This joint ends a camera boom's lifting arm; 400 a year. Datum is the lift pivot's centre, x forward, z up. The arm's two cheeks leave 49 mm between their friction washers; a 12 mm pin runs in two bushes, 14 mm outside and 15 mm long. A levelling rod, 10 mm over its bushes, pulls on a 6 mm pin at z 27. The arm's end is rounded at 36.5 mm about a centre 2.5 mm above the pivot, which leaves 34 mm below the pivot. The arm swings from 45° down to 50° up while this joint stays level, and what lies between the cheeks should stay within the arm's end. At x 58 an upright pan spindle is pressed in, with a spigot 15 mm in diameter and 18 mm long; a 32 mm post turns on a washer at z 0 there, against a 4 mm stop pin at x 70.5. A lead with a 9.5 mm plug passes from the arm up through the spindle. A cover screws on below with M3 at x 38, y ±10. The spindle brings up to 35 N m of bending.

The bores must lie square and true to each other, and the load is real, so this is milled from a 6061-T6 block, tumbled and powder coated.

The body is 49 mm wide and reaches 33 mm forward, up and down from the pivot, with rounded corners. Beside the nose its lower front corners are cut to a radius of 33.5 mm about the pivot. Left square they would lie 38.1 mm from it, and stand out of the arm's end by 2.9 mm with the arm level and by 4 mm with it fully raised. The arm's end comes no nearer to the pivot than 34 mm, so the cut stays 0.5 mm inside it at every angle. Below the nose a corner radius of 22 mm keeps the body within 33.3 mm of the pivot; with 10 mm it would stand out by 0.5 mm with the arm level. The upper front corner has a radius of 27 mm, which leaves 0.4 mm with the arm fully raised, where 24 mm would stand out by 0.7 mm. That leaves room for a 5.5 mm radius at the root of the nose's top. An 11 mm slot from the back splits it into a fork. The slot takes the levelling rod and lets the 9.5 mm plug through, and it leaves 19 mm on each side for the 15 mm bushes.

In front, a nose 32 mm wide carries the post, with its top at z 0. It is 19 mm thick so that it holds the whole spigot: 35 N m over 18 mm peaks at about 43 MPa on the bore, which the alloy takes. The stop pin's hole is blind, 14 mm deep. Below the nose the slot runs out of the body's front, so the lead can pass under and turn up into the spindle. Two M3 threads in the underside take the cover.

The model, in FreeCAD:

```python
"""Wrist knuckle."""

import FreeCAD as App
import Part
from FreeCAD import Vector
from math import acos, sin, tan

PITCH = {2.5: 0.45, 3: 0.5, 4: 0.7, 5: 0.8, 6: 1, 8: 1.25, 10: 1.5, 12: 1.75}
BOND = 0.05  # onto a dowel's seat, for retaining compound
PAN_D = 16
PAN_STOP = 12.5
BUSH = {35: (39, 30), 25: (28, 12), 16: (18, 12), 12: (14, 15)}  # outside, length
KNUCKLE_W = 49
FORK = 11
UPPER_LOW = -34
PIVOT_D = 12
ROD_UP = 27
WRIST_R, WRIST_OUT, POST_D, NOSE_LOW = 33, 58, 32, -19
PAN_PIN = (4, 20, 14, 5)
Y, Z = Vector(0, 1, 0), Vector(0, 0, 1)
SIDES = (-1, 1)


def path(points, axis, at):
    """Closed lines through points (x, y), with a tangent arc at each (x, y, radius).

    The coordinates are x, z on a plane square to Y; x, y on one square to Z.
    """
    spots = [Vector(p[0], at, p[1]) if axis == Y else Vector(p[0], p[1], at) for p in points]
    corners = []
    for k, p in enumerate(points):
        if len(p) < 3 or not p[2]:
            corners.append([spots[k]])
            continue
        a = (spots[k - 1] - spots[k]).normalize()
        b = (spots[(k + 1) % len(spots)] - spots[k]).normalize()
        half = acos(a.dot(b)) / 2
        corners.append([
            spots[k] + a * (p[2] / tan(half)),
            spots[k] + (a + b).normalize() * (p[2] / sin(half) - p[2]),
            spots[k] + b * (p[2] / tan(half)),
        ])
    edges = []
    for here, there in zip(corners, corners[1:] + corners[:1]):
        if len(here) == 3:
            edges.append(Part.Arc(*here).toShape())
        if (there[0] - here[-1]).Length > 1e-5:
            edges.append(Part.LineSegment(here[-1], there[0]).toShape())
    return Part.Wire(edges)


def prism(points, axis, start, end):
    """Extrudes an outline along an axis."""
    return Part.Face(path(points, axis, start)).extrude(axis * (end - start))


def bore(point, way, d, depth):
    """A hole from its mouth at point; way points out of the work."""
    return Part.makeCylinder(d / 2, depth, point, way * -1)


def tap(point, way, d, depth):
    """A blind thread, drilled three pitches deeper."""
    return [bore(point, way, d, depth), bore(point, way, d - PITCH[d], depth + 3 * PITCH[d])]


WRIST_CAP_SCREWS = [Vector(38, s * 10, NOSE_LOW) for s in SIDES]
FORK_BACK = 14


def cross_hole(x, z, d, width=KNUCKLE_W):
    return bore(Vector(x, width / 2, z), Y, d, width)


NOSE_END = WRIST_OUT + POST_D / 2
WRIST_SIDE = [(-WRIST_R, -WRIST_R, WRIST_R), (14, -WRIST_R, 22), (24, NOSE_LOW, 8.5), (NOSE_END, NOSE_LOW), (NOSE_END, 0), (WRIST_R, 0, 5.5), (WRIST_R, WRIST_R, 27), (-WRIST_R, WRIST_R, WRIST_R)]
WRIST_TRIM = WRIST_R + 0.5  # radius about the pivot to which the body is cut beside the nose, to stay inside the arm's end
BESIDE_NOSE = [(-5, -WRIST_TRIM), (WRIST_TRIM, -WRIST_TRIM, WRIST_TRIM), (WRIST_TRIM, 5), (40, 5), (40, -40), (-5, -40)]

half, nose = KNUCKLE_W / 2, POST_D / 2
knuckle = prism(WRIST_SIDE, Y, -half, half)
knuckle = knuckle.common(prism([(-50, -30), (WRIST_R, -30), (WRIST_R, -nose), (NOSE_END, -nose, nose), (NOSE_END, nose, nose), (WRIST_R, nose), (WRIST_R, 30), (-50, 30)], Z, -40, 40))
for s in SIDES:
    knuckle = knuckle.cut(prism(BESIDE_NOSE, Y, s * nose, s * 30))
knuckle = knuckle.cut(prism([(-50, -50), (40, -50), (40, NOSE_LOW), (FORK_BACK, NOSE_LOW), (FORK_BACK, 50), (-50, 50)], Y, -FORK / 2, FORK / 2))

holes = [
    cross_hole(0, 0, BUSH[PIVOT_D][0]),
    cross_hole(0, ROD_UP, 6 + BOND),
    bore(Vector(WRIST_OUT, 0, 0), Z, PAN_D - 1, -NOSE_LOW),
    bore(Vector(WRIST_OUT + PAN_STOP, 0, 0), Z, PAN_PIN[0] + BOND, PAN_PIN[2]),
]
for screw in WRIST_CAP_SCREWS:
    holes += tap(screw, Z * -1, 3, 7)
for hole in holes:
    knuckle = knuckle.cut(hole)

result = knuckle.removeSplitter()
Part.show(result)
```
